Inside each long rubber suction pad of a stone lifter lies a stiff insert: the rubber is vulcanised to it, and M6 studs pressed into it hold the pad up against a 6 mm steel plate, so that a fitter can change the pad with a spanner. From the plate's centre, its stud holes lie at 55 mm across and 105 mm along, in all four quarters, and at 235 mm along on the middle line; the rubber's back is 145 x 492 mm with 8 mm corners and 8 mm thick. Air leaves through an 18 mm rubber-lined port, 182 mm along and 53 mm to one side, on the left for half the plates and on the right for the others. Each pad carries 1.8 kN of wet stone, a quarter of the 750 kg load, and 400 are needed a year.

The load spreads thinly here: 1.8 kN over six studs is 0.3 kN each, and over the bonded face it is under 0.03 MPa. Sheet is enough. I take 4 mm of 5052 aluminium, half the thickness of the rubber's back, which doesn't rust under the bond in wet work. It is laser-cut.

The outline is 141 x 488 mm with 6 mm corners. It stays 2 mm inside the rubber all round, so the moulding wraps its edge and water can't creep into the bond from the side.

There are two port holes, mirrored left and right, though each plate uses one. A single core and a single mould then serve both hands, and the steel plate shuts the spare port. The holes are 24 mm, which leaves a 3 mm rubber lining round an 18 mm port. Six 6 mm holes take the studs. The end one farthest from the ports lies at 225 mm along, the other at 235. With both at 235, the pattern would be the same after half a turn, and a fitter could bolt the pad on end for end: the plate's port then meets blank sheet and the pad doesn't grip, though the gauge may still show vacuum. As it is, both end studs of a turned pad miss their holes by 10 mm, so the pad goes on only one way. The steel plates of both hands must match: I ask their designer to move the end hole farthest from the port from 235 to 225 mm along. No core is cut until that is agreed, since this one doesn't fit a plate with both holes at 235.

The model, in CadQuery:

```python
"""Wing core."""

import cadquery as cq

SIDES = (1, -1)  # right wing, left wing
WING_PORT = (-53, -182)
WING_BOLTS = [(x, y) for x in (-55, 55) for y in (-105, 105)] + [(0, -235), (0, 225)]  # the ends differ, so that the pad goes on only one way
WING_BACK = (145, 492, 8)
CORE_T = 4
CORE_RIM = 2
PORT_COLLAR_D = 24


def pad_core(back, ports, bolts=()):
    core = (
        cq.Workplane("XY")
        .rect(back[0] - 2 * CORE_RIM, back[1] - 2 * CORE_RIM)
        .extrude(CORE_T)
        .edges("|Z")
        .fillet(back[2] - CORE_RIM)
    )
    core = core.cut(cq.Workplane("XY").pushPoints(ports).circle(PORT_COLLAR_D / 2).extrude(CORE_T))
    if bolts:
        core = core.cut(cq.Workplane("XY").pushPoints(bolts).circle(6 / 2).extrude(CORE_T))
    return core


WING_PORTS = [(s * WING_PORT[0], WING_PORT[1]) for s in SIDES]  # one for either wing: the plate shuts the other


def make_wing_core():
    return pad_core(WING_BACK, WING_PORTS, WING_BOLTS)


result = make_wing_core()
```
